Above a trencher's digging chain, this part turns back flying spoil and holds up a heavy belting flap of about 1 kg; it works in wet soil and stones, and 400 are needed a year. Positions are forward from the rear end of a guard bar, up from the bar's axis and sideways from its middle. A 6 mm upright tab supports the part along its top edge, 72 mm up and from 8 to 38 mm forward, and a 4 mm upright strip joins it at the same height, its middle line forming a V from 19 mm behind the bar's end at the centre to 35 mm forward at 137 mm to each side. The flap, 254 mm wide, hangs from four M6 bolts at 40 and 105 mm to each side, on a plane that rises backward at 46 degrees from a line 52 mm forward and 74 mm up; the bolts are 38 mm up that plane.

The part needs a flat roof over the tab and strip, and a sloping face for the flap. One 4 mm S235 sheet gives both. The roof lies 72 to 76 mm up, and its rear edges follow the V, so the strip can be welded along them from below.

At the front the sheet is bent back through 134 degrees into a lip that stands 46 degrees above the roof. The lip is 50 mm long and 232 mm wide, with four 6.6 mm holes. They lie 12 mm from its free edge, 11 mm or more from its ends and about 24 mm from the bend, so they aren't drawn oval. Under the lip there are over 30 mm of room for nuts and bolt ends.

The V strip stays a separate piece, because the press brake's die has no room for it beside the lip. The sheet is laser cut, bent, and powder coated after welding.

CAD program (CadQuery, mm):

```python
"""Deflector."""

import math
import cadquery as cq

DEFLECTOR_Y = 74
DEFLECTOR_T = 4
DEFLECTOR_V = [(-14, 12), (44, 160)]
LIP_X, LIP_ANGLE, LIP_HALF, LIP_L = 52, 134, 116, 50  # the deflector's lip, which carries the long flap on its upper face
FLAP_SCREWS = (-105, -40, 40, 105)
FLAP_SCREW_X = 38

bend_r = 1.5 * DEFLECTOR_T  # to the middle of the sheet
back = bend_r * math.tan(math.radians(LIP_ANGLE) / 2)
bend_x = LIP_X - back

# The plate, up to the bend
(x0, z0), (x1, z1) = DEFLECTOR_V
half = [(x0, z0), (x0 + (x1 - x0) * (LIP_HALF - z0) / (z1 - z0), LIP_HALF), (bend_x, LIP_HALF)]
plate = (
    cq.Workplane("XZ", origin=(0, DEFLECTOR_Y, 0))
    .workplane(offset=-DEFLECTOR_T / 2)
    .polyline(half + [(x, -z) for x, z in half[::-1]])
    .close()
    .extrude(DEFLECTOR_T)
)

bend = (
    cq.Workplane("YZ", origin=(bend_x, DEFLECTOR_Y, 0))
    .rect(DEFLECTOR_T, 2 * LIP_HALF)
    .revolve(LIP_ANGLE, (bend_r, 0), (bend_r, 1))
)

# The lip, with its rounded corners and the flap's screw holes
a = math.radians(LIP_ANGLE)
lip_plane = cq.Plane(
    origin=(LIP_X, DEFLECTOR_Y, 0),
    xDir=(0, 0, 1),
    normal=(-math.sin(a), math.cos(a), 0),
)
lip = (
    cq.Workplane(lip_plane)
    .center(0, (back + LIP_L) / 2)
    .box(2 * LIP_HALF, LIP_L - back, DEFLECTOR_T)
    .faces(">Y")
    .edges("not |Z")
    .fillet(DEFLECTOR_T)
    .copyWorkplane(cq.Workplane(lip_plane).workplane(offset=DEFLECTOR_T / 2))
    .pushPoints([(z, FLAP_SCREW_X) for z in FLAP_SCREWS])
    .hole(6.6)
)

result = plate.union(bend).union(lip)
```
